On a traction couch, a 50 mm wide strap runs from an anchor up and over the hollow plastic rim of the top, and would crush it. Inside the rim, a piece is needed that takes this load to a level steel boss, 16 mm in diameter. Take the boss's axis and end face as datum. The anchor is an eye screwed into the boss, and its 18 mm shoulder seats on the end face. The rim's inner top is 47 mm above the axis and its lower edge 15 mm below. At one end of the couch, a 1 mm steel sheet closes the hollow from below, with its top 14 mm under the axis. Near the top, the hollow reaches from 6.1 mm behind the end face to 0.8 mm in front of it, and its upper corners are rounded to 3 mm inside. The strap presses with 500 N: 415 N down and 275 N toward the couch's middle, along the boss. There are four straps to a couch, and so 800 pieces a year.

The hollow is 6.9 mm wide at the top, so the support has to be a flat plate. S235 of 5 mm goes in, with its outer face flush with the boss's end and about 1 mm free on each side below the rounded corners. At the top, square edges would clear the rounds by only 0.1 mm in front and 0.3 mm behind, which a welded frame and a formed rim can't hold. So both edges there have a 1.5 mm chamfer, which leaves about 0.8 mm in front and 1 mm behind. It runs straight along the top and out through the plate's rounded corners, and a 2 mm flat stays between the two for the rim to rest on.

Its top edge is 46 mm above the boss's axis, 1 mm under the plastic, so the rim rests on steel after a slight give. It is 80 mm wide there, and straight over 72 mm between its rounded corners, which leaves 11 mm on each side of the strap for a slanting pull. Downward the plate narrows to 28 mm. Where the sheet closes the hollow, the foot just touches it, and the thin sheet gives if the plate sits a little low.

The push along the boss bends it. Just above the hole, 275 N × 38 mm on a section 51 mm wide gives about 49 MPa. But the boss holds only the middle of that width, so the stress there is higher. If 16 mm alone carried the bending, it would be about 157 MPa, still below the 235 MPa at which S235 yields.

A 16.25 mm hole slips over the boss for welding. The weld goes round the boss at the plate's back, because a bead on the flush face would keep the eye's shoulder off its seat. Laser cutting makes the whole outline, with corners rounded to 4 mm, and the two chamfers are milled before welding.

The part in build123d (millimetres):

```python
"""Rim support."""

from functools import cache
from build123d import *

PZ = (0, 0, 1)
ON_BASE = (Align.CENTER, Align.CENTER, Align.MIN)
RIM_Z = 505
RIM_H = 65
SKIN = 3
EYE_Z = 520
EYE_BOSS_HOLE = 16.25
SUPPORT_W, SUPPORT_FOOT, SUPPORT_TOP = 80, 28, RIM_Z + RIM_H - SKIN - 1  # steel inside the rim, where a strap turns over it
SUPPORT_CHAMFER = 1.5  # clears the R3 rounds inside the rim
PLATE_T = 5


def holes(d, depth, along, *spots):
    """Holes that start at the spots and go along a direction."""
    with Locations(*[Plane(spot, z_dir=along).location for spot in spots]):
        Cylinder(d / 2, depth, align=ON_BASE, mode=Mode.SUBTRACT)


@cache
def make_rim_support():
    """It stands inside the hollow rim, so that the strap bears on steel and not on the ABS alone.

    The origin is on the boss's axis, 5 mm behind its end face; Y is up, and Z points out of the boss.
    """
    top, foot = SUPPORT_TOP - EYE_Z, SUPPORT_FOOT / 2
    side = [(foot, -foot), (SUPPORT_W / 2, top - 10), (SUPPORT_W / 2, top)]
    with BuildPart() as p:
        with BuildSketch() as s:
            Polygon(*side, *[(-x, y) for x, y in reversed(side)], align=None)
            fillet(s.vertices(), 4)
        extrude(amount=PLATE_T)
        for z, way in ((0, -1), (PLATE_T, 1)):  # the chamfers go straight across, like the rounds that they clear
            split(bisect_by=Plane((0, top - SUPPORT_CHAMFER, z), z_dir=(0, 1, way)), keep=Keep.BOTTOM)
        holes(EYE_BOSS_HOLE, PLATE_T, PZ, (0, 0))
    return p.part


result = make_rim_support()
```
